This nut holds a disc blade against the flange of its hub in a hand-cranked cable stripper. The three turn together, rolled by the cable.

Take the blade's side face as datum. The hub's thread is M16 × 1 and runs from 1 to 5.5 mm out from it; beyond that the hub is a 14 mm neck. The blade has a 17 mm bore and is flat out to 24.5 mm diameter, where its bevel begins. Its outside diameter is 32 mm.

Cable covers up to 4 mm thick pass under the nut, so keep within 24 mm diameter. The flank of the feed roller also comes close: it leaves a radius of 12.2 mm at 5.5 mm from the datum and 10.8 mm at 7.5 mm.

The blade's radial force, up to 555 N, goes straight into the hub. The nut only clamps. Users undo it with an ordinary spanner to change a worn blade, in a dry workshop with plastic dust. We build 3,000 machines a year, with one nut each.

A standard M16 nut is 24 mm across flats, so its corners would foul a thick cover. This one is turned from 20 mm hexagon bar, with the corners taken down to 22 mm. It stays 5 mm inside the blade's edge, 1 mm more than the thickest cover, and the bar's flats serve the spanner without milling.

The face toward the blade is plain and flat. It bears on a ring from the 17 mm bore out to the nut's edge and ends more than 1 mm short of the bevel, so the blade is clamped on flat steel only.

The height is 5.5 mm, flush with the end of the hub's thread. That engages 4.5 turns of the 1 mm pitch, enough for a nut that only clamps, and more height would find no thread. The outer rim has a 1 mm chamfer, on the side where the roller's flank comes nearest.

The material is free-cutting steel 11SMnPb30, which threads cleanly, zinc plated against rust.

The model, in build123d:

```python
"""Blade nut."""

from build123d import *

BLADE_T = 2
HUB_D, HUB_W, HUB_AF, HUB_CHAMFER = 22, 13, 20, 1  # flange and nut
HUB_THREAD = 16


def turned(*profile):
    """A solid of revolution about Z, from (radius, height) corners."""
    with BuildPart() as part:
        with BuildSketch(Plane.XZ):
            Polygon(*profile, align=None)
        revolve(axis=Axis.Z)
    return part.part


r, h, c = HUB_D / 2, (HUB_W - BLADE_T) / 2, HUB_CHAMFER
with BuildPart() as part:
    add(turned((HUB_THREAD / 2, 0), (r, 0), (r, h - c), (r - c, h), (HUB_THREAD / 2, h)))
    with BuildSketch():
        RegularPolygon(HUB_AF / 2, 6, major_radius=False)
    extrude(amount=HUB_W, both=True, mode=Mode.INTERSECT)

result = part.part
```
